Fitters must be able to read a fuse's rating while it sits in its clips. The text needs a panel of 35 by 20 mm, the long side along the fuse, on a smooth glazed porcelain cylinder 25.4 mm across and 73.5 mm long. In service the surface may reach about 80 °C in a dry cubicle, and it is wiped clean now and then. The panel must stay on for the life of the fuse, and 30,000 are needed a year.

Paper would soil and tear when wiped, so this is white polyester film, 0.1 mm thick, with its own adhesive. It is thin enough to follow the curve without springing back, and is cut flat from the roll on a steel-rule die.

The size is 39 by 23 mm, which leaves about 2 mm of margin along the text's ends and 1.5 mm at its sides. Wrapped on, it covers about 103° of the cylinder, so the whole text can be seen from one side. Centred, it leaves 17 mm of bare glaze towards each end.

The corners have a 2.5 mm radius. A square corner on a curved surface is the first place to lift when a cloth passes over it.

The model, in FreeCAD:

```python
"""Label."""

import math

import FreeCAD as App
import Part
from FreeCAD import Vector

BODY_D = 25.4
LABEL_L = 39
LABEL_W = 23
LABEL_R = 2.5
LABEL_T = 0.1
LABEL_ARC = math.degrees(LABEL_W / ((BODY_D + LABEL_T) / 2))

straight = LABEL_ARC * (1 - 2 * LABEL_R / LABEL_W)

# Wedge whose sides lie LABEL_R outside the straight part of the label
half = math.radians(straight / 2)
(x1, y1), (x2, y2) = [
    (d * math.cos(half) - LABEL_R * math.sin(half), d * math.sin(half) + LABEL_R * math.cos(half))
    for d in (BODY_D / 4, BODY_D)
]
z = -LABEL_L / 2
outline = Part.makePolygon([
    Vector(x1, -y1, z),
    Vector(x2, -y2, z),
    Vector(x2, y2, z),
    Vector(x1, y1, z),
    Vector(x1, -y1, z),
])
wedge = Part.Face(outline).extrude(Vector(0, 0, LABEL_L))

# Round the label's corners along the top and bottom edges of both sides
side_edges = [e for e in wedge.Edges if abs(e.CenterOfMass.z) > 1 and abs(e.CenterOfMass.y) > 1]
wedge = wedge.makeFillet(LABEL_R, side_edges)

# Thin ring around the body, with its seam at the back, away from the label
base = Vector(0, 0, -LABEL_L)
ring = Part.makeCylinder(BODY_D / 2 + LABEL_T, 2 * LABEL_L, base).cut(
    Part.makeCylinder(BODY_D / 2, 2 * LABEL_L, base)
)
ring.rotate(Vector(0, 0, 0), Vector(0, 0, 1), 180)

label = ring.common(wedge)

result = label
Part.show(result)
```
